A small linear drive pulls a 2 mm rope for a wearable arm support. This block forms its lower end and turns the rope back upward. A device has two mirrored drives, and one design must serve both: 200 a year.

Datum: the descending rope is z, x points inboard, z = 0 is 7 mm below the mounting screws.

- Mounting faces at y = ±24, each with M4 screws at x = 7 and 20.
- Two 6 mm guide rods at (0, ±14), held firmly.
- A carriage, notched round the idler, runs on the rods. At its lowest its underside is at z = 22 and its screw heads reach z = 15; its outer edge is at x = -9.
- Screw at (13, 0) in a 5 x 11 x 5 bearing, free to shift endwise.
- Idler 31 mm over its rims and 7 wide, on an 8 mm long needle bearing and a 6 mm pin, axis along y at x = -14, z = 9. The rope must never slip past its rim.
- A 6 mm tube at (-28, 0) starts at z = 27 and presses down with the rope's pull.
- A 1.6 mm board stands at x = -12 to -13.6, lower edge at z = 30.
- Rope pull 500 N, peak 600 N.
- The box floor is at z = -7.4.

The rope wraps half round the idler, so its pin sees twice the pull: 1,200 N at peak. The pin is pressed into a wall 5.8 mm thick on each side: 600 / (6 x 5.8) = 17 MPa, easy for 6061.

The block is 14 mm thick, with a 32 mm tower over the idler. A pocket 8.4 mm wide, open below, takes the idler. Its ends stand 1.7 mm from the rim and the box floor 0.9 mm below it, both less than the rope's 2 mm, so the rope cannot drop off. The 7 mm roof carries the tube in a socket 5 mm deep, with a 2.5 mm hole for the rope. A groove across the roof steadies the board.

Rod holes are 5.97 mm for a press fit, 10.5 mm deep. The bearing's seat is 0.5 mm deeper than the bearing, which lets it float. M4 threads in both faces make the block symmetrical, so it fits either side. It is milled from above and below, with pocket corners of 3.2 mm for a 6 mm cutter; cross holes are drilled in a jig.

The part in CadQuery (millimetres):

```python
"""Bottom block."""

import cadquery as cq

PITCH = {2.5: 0.45, 3: 0.5, 4: 0.7, 5: 0.8, 6: 1, 8: 1.25}  # ISO 261 coarse
LEAD = 0.4  # chamfer at the mouth of each seat
TIGHT = -0.03
FLOAT = 0.01
DRIVE_HALF = 24
ROD_D, ROD_Y, ROD_SEAT = 6, 14, 10.5
SCREW_X = 13
BLOCK_T = 14
BLOCK_IN = 25
MOUNT_X, MOUNT_TAP = (7, 20), 9  # M4 in the front and rear faces of each block, so that left and right share them
BOTTOM_OUT, TOWER_X, TOWER_HALF, TOWER_H, TOWER_ROOF = -5.5, (-34, -10), 10, 32, 7
IDLER_R = 14
IDLER_Z = 9
IDLER_POCKET = (-31.2, 3.2, 8.4)
NEEDLE = (6, 10, 8)  # HK 0608
STEADY = (5, 11, 5, 6.9)
STEADY_SEAT = STEADY[2] + 0.5  # the lower bearing floats in its seat
ROPE_HOLE = 2.5
SOCKET_BORE = (6.1, 5)  # for the 6 mm tube: diameter and depth
BOARD_T, BOARD_X, BOARD_GROOVE = 1.6, -12, 2


def spun(profile):
    """A cutter: the (r, z) profile turned about z."""
    return cq.Workplane("XZ").polyline(profile).close().revolve(360, (0, 0), (0, 1))


def block(x, y, z, r=0):
    """A box between two values on each axis, with upright edges of radius r."""
    body = cq.Workplane("XY", origin=(x[0], y[0], z[0])).box(
        x[1] - x[0], y[1] - y[0], z[1] - z[0], centered=False
    )
    return body.edges("|Z").fillet(r) if r else body


def bore(d, depth):
    return cq.Workplane("XY").circle(d / 2).extrude(-depth)


def seat(d, depth):
    """A fitting hole with its lead-in, below the origin."""
    return spun([(0, 0), (d / 2 + LEAD, 0), (d / 2, -LEAD), (d / 2, -depth), (0, -depth)])


def core_depth(d, depth):
    """The tap drill goes three pitches deeper than the thread."""
    return depth + 3 * PITCH[d]


def tapped(d, depth):
    """A blind tapped hole below the origin."""
    r, end = (d - PITCH[d]) / 2, core_depth(d, depth)
    return spun([(0, 0), (d / 2, 0), (d / 2, -depth), (r, -depth), (r, -end), (0, -end - 0.6 * r)])


RODS = [(0, -ROD_Y), (0, ROD_Y)]
MOUNTS = [(x, side) for x in MOUNT_X for side in (-1, 1)]

TOWER_Y = (-TOWER_HALF, TOWER_HALF)

foot = (
    block((BOTTOM_OUT, BLOCK_IN), (-DRIVE_HALF, DRIVE_HALF), (0, BLOCK_T), 2)
    .union(block((TOWER_X[0], 0), TOWER_Y, (0, BLOCK_T), 3))
    .edges("|Z")
    .edges(
        cq.selectors.BoxSelector(
            (BOTTOM_OUT - 0.1, -TOWER_HALF - 0.1, 0),
            (BOTTOM_OUT + 0.1, TOWER_HALF + 0.1, BLOCK_T),
        )
    )
    .fillet(6.5)
    .union(block(TOWER_X, TOWER_Y, (BLOCK_T, TOWER_H), 3))
)

foot = foot.cut(
    block(
        IDLER_POCKET[:2],
        (-IDLER_POCKET[2] / 2, IDLER_POCKET[2] / 2),
        (0, TOWER_H - TOWER_ROOF),
        3.2,
    )
)
foot = foot.cut(
    block((BOARD_X - BOARD_T - 0.1, BOARD_X + 0.1), TOWER_Y, (TOWER_H - BOARD_GROOVE, TOWER_H))
)

for x, y in RODS:
    foot = foot.cut(seat(ROD_D + TIGHT, ROD_SEAT).translate((x, y, BLOCK_T)))

foot = foot.cut(seat(STEADY[1] + FLOAT, STEADY_SEAT).translate((SCREW_X, 0, BLOCK_T)))
foot = foot.cut(bore(STEADY[1] - 2, BLOCK_T).translate((SCREW_X, 0, BLOCK_T)))

foot = foot.cut(seat(*SOCKET_BORE).translate((-2 * IDLER_R, 0, TOWER_H)))
foot = foot.cut(bore(ROPE_HOLE, TOWER_ROOF).translate((-2 * IDLER_R, 0, TOWER_H)))

foot = foot.cut(
    cq.Workplane("XZ", origin=(-IDLER_R, 0, IDLER_Z))
    .circle((NEEDLE[0] + TIGHT) / 2)
    .extrude(DRIVE_HALF, both=True)
)

for x, side in MOUNTS:
    foot = foot.cut(
        tapped(4, MOUNT_TAP)
        .rotate((0, 0, 0), (1, 0, 0), -90 * side)
        .translate((x, side * DRIVE_HALF, BLOCK_T / 2))
    )

result = foot
```
